- Job: close the window in the top of a robot's wrist, over four small cable plugs. A fitter opens it to unplug the last motor.
- Datum: the middle of four M3 threads at (±18, ±22.5) mm.
- Window: X ±22, Y −13.5 to 17.5.
- Seat: a flat recess round the window, 2 mm deep and 55 mm wide in X. It runs from Y = −30 to a side plate at Y = 27.5.
- The lid should lie level with the wrist's top. Screw heads may stand above it.
- The side plate is taken off and refitted with the lid in place, so the two must not touch.
- Dust and stage smoke, no load, moved with the wrist at up to 300°/s.
- Quantity: 100 a year.

To lie level in a 2 mm recess, the lid is 2 mm sheet. I laser-cut it from S235 and powder coat it; at this size it is stiff enough without a fold.

It measures 49 × 54 mm with 3 mm corners. That covers the window by 2.5 mm in X and by at least 9.5 mm in Y, where the screws are. Against the side plate it keeps 0.5 mm, so the plate comes off freely. On the other three sides there is a 3 mm gap to the recess, wide enough for a blade to lift the lid once the screws are out.

Four 3.4 mm holes match the M3 threads with 0.2 mm of play all round, which laser cutting holds without drilling. Button heads keep what stands above the surface low.

The model, in FreeCAD:

```python
"""Wrist lid."""

import FreeCAD as App
import Part
from FreeCAD import Vector

CLEAR = {3: 3.4, 4: 4.5, 5: 5.5, 6: 6.6, 8: 9, 12: 14}


def grid(us, vs):
    return [(u, v) for u in us for v in vs]


WRIST_LID = (49, 54, 2)
WRIST_LID_SCREWS = grid((-18, 18), (-22.5, 22.5))

width, height, thick = WRIST_LID

plate = Part.makeBox(width, height, thick, Vector(-width / 2, -height / 2, 0))
corners = [e for e in plate.Edges if e.BoundBox.ZLength > thick / 2]
plate = plate.makeFillet(3, corners)

holes = [Part.makeCylinder(CLEAR[3] / 2, thick + 2, Vector(x, y, -1)) for x, y in WRIST_LID_SCREWS]
plate = plate.cut(holes)

result = plate
Part.show(result)
```
